The plastic grip of a forearm crutch needs something stiff inside it, to carry the handle's load down into the metal tube below; 120 a year. Heights are from the tube's top. The handle points forward at 75 mm up, and 1,500 N can press down on it 50 mm ahead of the tube's axis. The grip narrows to 22 mm across and 31 mm fore and aft at its waist, 40 mm up. Below, its plug goes 80 mm into a tube that is 21 × 33 mm inside and bowed backward on a 1,500 mm radius as it goes down. A 4 mm rivet crosses tube and plug from side to side, 55 mm down.

The load makes 1,500 × 0.05 = 75 N m, and the plan is to let the metal take all of it. A flat bar on edge does that best in the narrow waist. 8 × 24 mm gives 75,000 / 768 = 98 MPa, about a third of the yield of 6061-T6, and leaves plastic all round it.

The section is plain, but the nearest common flat bar is 25 × 8 mm. So one edge is milled down by 1 mm to make the 24, and the part is sawn to length, drilled and tumbled.

The bar is 170 mm long. It runs from 76 mm below the tube's top, almost the whole depth of the plug, to 94 mm above, which is 19 mm past the handle's axis. So it spans the root of the handle and has a long hold in the tube.

It stays straight, because the bow moves the tube by only about 2 mm over that depth. The 4.2 mm rivet hole follows the bow, and so lies 1 mm behind the bar's middle, where bending stress is low. The rivet then locks bar, plug and tube together.

The part in build123d (millimetres):

```python
"""Grip core."""

from math import degrees
from build123d import *

RIVET_HOLE = 4.2
BOW_R = 1500
NECK_S = (810, 890)
NECK_RIVET_S = 835
GRIP_CORE, GRIP_CORE_Z = (8, 24), (-76, 94)  # a bar that carries the handle's moment into the neck
DOWN = (Align.CENTER, Align.CENTER, Align.MAX)


def holes(places, *steps):
    """Stepped holes that run down -z from each place; a step is (diameter, depth)."""
    with Locations(*places):
        for d, depth in steps:
            Cylinder(d / 2, depth, align=DOWN, mode=Mode.SUBTRACT)


def bow(s):
    return Pos(0, BOW_R) * Rot(-degrees(s / BOW_R), 0, 0) * Pos(0, -BOW_R)


def across(places, width):
    return [place * Pos(width / 2, 0) * Rot(0, 90, 0) for place in places]


def core_rivet():
    return across([bow(NECK_RIVET_S - NECK_S[1])], GRIP_CORE[0])


with BuildPart() as core:
    with BuildSketch(Plane.XY.offset(GRIP_CORE_Z[0])):
        Rectangle(*GRIP_CORE)
    extrude(amount=GRIP_CORE_Z[1] - GRIP_CORE_Z[0])
    holes(core_rivet(), (RIVET_HOLE, GRIP_CORE[0]))

result = core.part
```
